- Dummy antenna on a lander model: a straight rod with a large thin disc near its tip, about 40 mm long in all. It should look like bright metal.
- Two stand side by side, parallel and 33 mm apart, on one tilting aluminium bar.
- Each goes into an M3 thread in the bar. The bar is 7 mm wide there, with 4.7 mm of metal along the thread's axis and a slanted back. Nothing may stick out behind by more than 0.5 mm.
- Presenters tilt the pair by pushing on a disc, with about 6 N.
- They are taken off by hand for every transport.
- Six a year, indoors.

For something removed at every move, the thread is part of the rod, so no loose stud can get lost. The whole piece is round and is turned in one go from 6061-T6 bar, then polished.

The M3 end is 4.5 mm long, so on its axis it stops 0.2 mm short of the bar's back. Where the back slants away, its edge shows by about as much. A relief behind the thread lets the 4.5 mm stem seat flat on the bar.

The disc is 27 mm across, which leaves 6 mm between the pair, and 1.2 mm thick. The stem below it is 5.5 mm, turned down step by step. A smaller disc sits near the root, and a 9 mm knob at the tip.

The relief, 2.3 mm thick, is the weakest section. If it took 6 N at 32 mm alone, it would see 192 N mm / 1.19 mm³ = 161 MPa. The alloy yields at about 275 MPa, and the seated shoulder shares the load.

The model, in CadQuery:

```python
"""Rod antenna."""

import cadquery as cq

M3 = 3
ROD_THREAD = [(2.2, -4.5), (M3, -4.1), (M3, -1), (2.3, -1), (2.3, 0)]
ROD_ANTENNA = [*ROD_THREAD, (4.5, 0), (4.5, 7), (10, 7), (10, 8), (5.5, 8), (5.5, 31), (27, 31), (27, 32.2),
               (5.5, 32.2), (5.5, 35), (9, 35), (9, 38), (8, 38.5)]
rows = [(0, ROD_ANTENNA[0][1]), *ROD_ANTENNA, (0, ROD_ANTENNA[-1][1])]

result = (
    cq.Workplane("XZ")
    .polyline([(d / 2, z) for d, z in rows])
    .close()
    .revolve(360, (0, 0, 0), (0, 1, 0))
)
```
